Three of these guide the floating bumper bar at each end of a driverless cart, 180 a year in all. Measured from the outer face of the cart's nose, the bar bears on the rod 21 mm ahead, at the floor of a 15 mm pocket with a 5.5 mm hole through the 4 mm of plastic beyond it. The nose has a front wall from 0 to 2.5 mm behind that face and a back wall from 102.5 to 105 mm behind it, both with guide holes 10.5 mm high. In the front wall the middle hole is round and the outer two are slots 12.5 mm wide, since the bar grows and shrinks with heat; in the back wall all three are slots 15.5 mm wide, so that one end of the bar can give alone. The rod must slide 12 mm inward and stop on the inside of the front wall when a spring of 12 mm bore, round the rod, pushes the bar out with 10 N. A person may push anywhere on the bar with about 170 N. There is 25 mm free behind the back wall; the air is indoor, 5 to 40 °C.

The guide holes and the spring suggest a 10 mm rod: 0.5 mm of play up and down in the walls, more sideways in the slots, and 2 mm inside the spring. It is cut from bright 304 bar, which slides without paint or plating that could wear off, and turned in one short job.

At 132 mm long it reaches 6 mm past the back wall at rest, so both walls always guide it. Pushed in, it stands out 18 mm, inside the 25 mm available.

The front end is tapped M5, 13 mm deep, for a screw through the bar. A groove of 8 mm diameter and 1.05 mm width takes an E-clip. It lies 23.5 mm from the front end, so the clip rests against the inside of the front wall and holds the spring's push. The rear end has a 0.8 mm chamfer, which helps it find the second hole.

CAD program (build123d, mm):

```python
"""Bumper rod.

The origin is the middle of the front end, 21 mm ahead of the nose's outer face; Z points out of the cart.
"""

import math
from build123d import *

NOSE_T = 2.5
ROD_D = 10
ROD_L = 132
ROD_THREAD = (5, 0.8, 13, 16)
ROD_SEAT = 21
E_GROOVE = 8
E_GROOVE_W = 1.05
E_CLIP_T = 1
E_CLIP_AT = -ROD_SEAT - NOSE_T - E_CLIP_T
LEAD_IN = 0.8


def rounded(points):
    """A closed outline through (x, y) or (x, y, corner radius)."""
    with BuildSketch() as outline:
        Polygon(*[p[:2] for p in points], align=None)
        for x, y, *radius in points:
            if radius and radius[0]:
                fillet(outline.vertices().sort_by_distance((x, y, 0))[0], radius[0])
    return outline.sketch


def turned(points):
    """The half section of a round piece about Z, through (radius, z) or (radius, z, corner radius)."""
    return Plane.XZ * rounded(points)


def ring(d, bore, length, edge):
    """A plain turned ring on z = 0; its four edges are broken unless edge is 0."""
    with BuildPart() as part:
        Cylinder(d / 2, length, align=UP)
        Hole(bore / 2)
        if edge:
            chamfer(part.edges().filter_by(GeomType.CIRCLE), edge)
    return part.part


def drill_point(d):
    return d / 2 / math.tan(math.radians(59))


def tapped(d, pitch, thread, depth):
    """A blind tapped hole going down from z = 0: the thread, the tap drill under it and the drill's point."""
    core = d - pitch
    with BuildPart() as hole:
        revolve(turned([(0, 0), (d / 2, 0), (d / 2, -thread), (core / 2, -thread), (core / 2, -depth), (0, -depth - drill_point(core))]), Axis.Z)
    return hole.part


UP, DOWN = (Align.CENTER, Align.CENTER, Align.MIN), (Align.CENTER, Align.CENTER, Align.MAX)

with BuildPart() as rod:
    Cylinder(ROD_D / 2, ROD_L, align=DOWN)
    chamfer(rod.edges().group_by(Axis.Z)[0], LEAD_IN)
    with Locations((0, 0, E_CLIP_AT)):
        add(ring(ROD_D + 2, E_GROOVE, E_GROOVE_W, 0), mode=Mode.SUBTRACT)
    add(tapped(*ROD_THREAD), mode=Mode.SUBTRACT)

result = rod.part
```
